Inside a robot's elbow joint, this part holds two encoder readers, a brake solenoid and the small bearing that steadies a turning tube. Positions are from the joint's axis, with 0° toward the side where cables pass. The bearing is 23 mm across and 4 wide, with a flange. Three hexagon standoffs with M4 studs carry the part, on a 98 mm circle at 60°, 180° and 300°. The readers sit on opposite faces at 240°, sharing two M2.5 screws 9 mm apart at 25 mm radius, and the front one's lead must get to the rear. The solenoid, M12 × 1 with a lock nut, stands at 120° and 30 mm radius; its pin takes 63 N sideways 18 mm in front. The housing's bore is 111 mm, and cables up to 3 mm thick pass at 0°. 150 a year.

All features lie in one plane, so a laser-cut plate will do as the blank: 5052 sheet, 3 mm thick. A laser holds only about 0.1 mm, too coarse for the bearing's seat, so that hole is cut at 22 mm and then bored to between 23.02 and 23.04 mm. The pin's 63 N tilts the solenoid with about 1.2 N m, which the plate spreads to the standoffs on either side.

The disc is 108 mm across, which leaves 1.5 mm to the housing. A straight cut 43 mm from the axis opens a passage 12.5 mm deep for the cables.

The standoff holes are 4.5 mm for M4 studs. That lets the plate float 0.25 mm each way until the bearing, in its 23.03 mm hole, has centred it on the tube. Only then is it clamped, so bearing and standoffs do not fight. One pair of 2.9 mm holes serves both readers. A 6 mm hole at 33 mm radius takes the front reader's lead through. The solenoid's hole is tapped M12 × 1 so its depth can be set before the lock nut is tightened.

The model, in FreeCAD:

```python
"""Elbow encoder plate."""

import math
import FreeCAD as App
import Part
from FreeCAD import Vector

star_r = 32
ring_d = 42  # encoder rings
journal_d = 17
steady_d = journal_d + 6
post_r = 49  # standoffs
post_m = 4
POST_START = 60
SOLENOID_ANGLE = 120
READER_ANGLE = 240
SOLENOID_D = 12
PIN_D = 4
READER_PITCH = 9
PLATE_T = 3
READER_LEAD_HOLE = 6
FIT = 0.03
CLEAR = {2: 2.4, 2.5: 2.9, 3: 3.4, 4: 4.5, 5: 5.5, 6: 6.6, 8: 9, 10: 11}


def polar(r, angle):
    return r * math.cos(math.radians(angle)), r * math.sin(math.radians(angle))


def circle_of(r, count, start=0):
    return [polar(r, start + 360 * k / count) for k in range(count)]


def post_places():
    return circle_of(post_r, 3, POST_START)


def reader_places():
    x, y = polar(ring_d / 2 + 4, READER_ANGLE)
    dx, dy = polar(READER_PITCH / 2, READER_ANGLE + 90)
    return [(x + s * dx, y + s * dy) for s in (-1, 1)]


def reader_lead_place():
    return polar(ring_d / 2 + 12, READER_ANGLE)


def solenoid_place():
    return polar(star_r - PIN_D / 2, SOLENOID_ANGLE)


def hole(d, place=(0, 0)):
    return Part.makeCylinder(d / 2, PLATE_T + 2, Vector(place[0], place[1], -1))


notch_x = post_r - 6
plate_r = post_r + 1 + post_m

plate = Part.makeCylinder(plate_r, PLATE_T)
notch = Part.makeBox(plate_r, 2 * plate_r, PLATE_T + 2, Vector(notch_x, -plate_r, -1))  # the wires pass here

holes = [hole(steady_d + FIT)]
holes += [hole(CLEAR[post_m], p) for p in post_places()]
holes += [hole(CLEAR[2.5], p) for p in reader_places()]
holes.append(hole(READER_LEAD_HOLE, reader_lead_place()))
holes.append(hole(SOLENOID_D, solenoid_place()))  # M12 x 1

result = plate.cut([notch] + holes)
Part.show(result)
```
